A pneumatic ram lifts a robot's arm through an eye on its rod. This part is the pin that the eye turns on. One is needed a year.

What it meets:
- Two 5 mm plates of mild steel S235, 30 mm apart, each with a 12.5 mm hole. An M12 bolt through both is tightened hard.
- Between them, the rod eye with two bronze bushes of 16 mm bore. Over the bushes' flanges it is 29 mm wide, and it must stay free when the bolt is tight.

What it bears:
- 3.1 kN across its axis at each shot.
- About 3 degrees of rocking per stroke, always on the same patch, with grit about.

If the bolt itself were the pin, tightening it would draw the plates onto the eye. A hollow pin solves this: the bolt clamps it between the plates, and the eye runs on its outside. At 30 mm long it keeps the plates apart and leaves the 29 mm eye 1 mm of freedom.

The outside is 15.9 mm, for 0.1 mm of play before the bushes are pressed in. The bore is 12.5 mm, the same as the plates' holes. That leaves a wall of only 1.7 mm, so the steel is 42CrMo4.

The plates are the weak spot. Within its chamfer, each end of the sleeve bears on only 52 mm² of plate. A class 8.8 bolt at full torque pulls with about 40 kN, which is 770 MPa there, and S235 takes about 490. The ends would sink in, slacken the bolt and use up some of the eye's freedom. So the bolt is tightened to 40 N·m and no further. That gives roughly 20 kN and 390 MPa, and friction at the two ends still holds about 6 kN against the 3.1 kN of a shot. The note at the head of the model gives this torque, and it must go on the sleeve's drawing too, for whoever fits the bolt.

The eye rocks just 3 degrees, so wear falls on one narrow patch. The sleeve is therefore hardened and ground after turning, and the softer bushes wear first. Facing the ends to length lets them seat squarely on the plates, and 0.5 mm chamfers help it into the bushes.

The model, in OpenSCAD:

```openscad
// Pivot sleeve. The hollow pin that the bushes run on; its bolt clamps it between the gussets.
//
// Tighten the bolt to 40 N m and no further, or the sleeve's ends sink into the gussets.

$fn = 96;

ARM_TUBE = 30;
PIN_D = 16;
PIVOT_HOLE = 12.5;
PIN_PLAY = 0.1;  // half of it is lost when a bush is pressed in
LEAD_IN = 0.5;
eps = 0.01;

// A rod standing on z = 0, with both ends chamfered.
module chamfered_rod(d, length, c) {
    r = d / 2;
    rotate_extrude()
        polygon([
            [0, 0],
            [r - c, 0],
            [r, c],
            [r, length - c],
            [r - c, length],
            [0, length]
        ]);
}

module bore(d, length) {
    translate([0, 0, -eps])
        cylinder(d = d, h = length + 2 * eps);
}

difference() {
    chamfered_rod(PIN_D - PIN_PLAY, ARM_TUBE, LEAD_IN);
    bore(PIVOT_HOLE, ARM_TUBE);
}
```
